- A short shaft in a robot's wrist has a bevel gear at its inner end and a spur pinion at its outer end. This part carries the shaft's bearings and lets the set be built on a bench and slid in.
- Distances run outward from the point where the two bevel axes cross.
- Two bearings, 12 × 24 × 6 mm: one from 29.5 to 35.5 mm, the other from 66 to 72 mm.
- The iron body has a 40 mm bore up to 69 mm, then a recess 61 mm wide up to its outer face at 72 mm.
- An idler gear, 49.5 mm across, turns beside the shaft. Its centre is 38.25 mm away and its near side is at 74 mm.
- Up to 4,800 rpm, with about 700 N on the inner bearing.
- Runs in grease; 1,000 a year.

Both bearings have to share one axis, and that axis must sit true in the body, or the bevels mesh badly. So I grind the outside and both bearing seats of one C45 turning.

Outside it is 39.96 mm, a sliding fit in the 40 mm bore. The seats are 23.99 mm, so the outer rings are pressed in. Between them the bore narrows to 21 mm and leaves a shoulder for each ring, at 35.5 and 66 mm. The bearings sit 36.5 mm apart, centre to centre, which steadies the overhung gears.

A 60 mm flange, 3 mm thick, fills the recess and ends flush with the body's face. It sets the depth.

Three M4 screws on a 51 mm circle hold it. Their heads stand up to 76 mm, level with the idler, so one points straight away from the idler and the other two pass it with about 5 mm to spare. A fourth, toward the idler, would foul its side face.

CAD program (CadQuery, mm):

```python
"""Nose cartridge."""

import cadquery as cq

PLAY = 0.04
GRIP = 0.01  # off a bearing seat (M7) or a keyseat (P9)
CLEARANCE = {4: 4.5}
BEARINGS = {"6901": (12, 24, 6)}
MITRE_SPAN = {24: (13, 29, 20)}  # teeth: front and back from the apex, hub diameter
SHIM_T = 0.5
SHIMMED = MITRE_SPAN[24][1] + SHIM_T
NOSE_D = 40
NOSE_FLANGE = 60

start, shoulder, end = 29, 69, 72
edge = 0.5
body_r = (NOSE_D - PLAY) / 2
flange_r = NOSE_FLANGE / 2
seat_r = (BEARINGS["6901"][1] - GRIP) / 2
bore_r = 21 / 2
seat_start, seat_end = SHIMMED + BEARINGS["6901"][2], 66

# (radius, z) along the outside, then back along the bore, with every edge chamfered
profile = [
    (body_r - edge, start),
    (body_r, start + edge),
    (body_r, shoulder),
    (flange_r - edge, shoulder),
    (flange_r, shoulder + edge),
    (flange_r, end - edge),
    (flange_r - edge, end),
    (seat_r + edge, end),
    (seat_r, end - edge),
    (seat_r, seat_end),
    (bore_r + edge, seat_end),
    (bore_r, seat_end - edge),
    (bore_r, seat_start + edge),
    (bore_r + edge, seat_start),
    (seat_r, seat_start),
    (seat_r, start + edge),
    (seat_r + edge, start),
]

cartridge = cq.Workplane("XZ").polyline(profile).close().revolve(360, (0, 0), (0, 1))

# Clearance holes for the M4 cap screws in the flange
cartridge = (
    cartridge.faces(">Z")
    .workplane(origin=(0, 0, end))
    .polarArray(51 / 2, 0, 360, 3)
    .hole(CLEARANCE[4], end - shoulder + 0.5)
)

result = cartridge
```
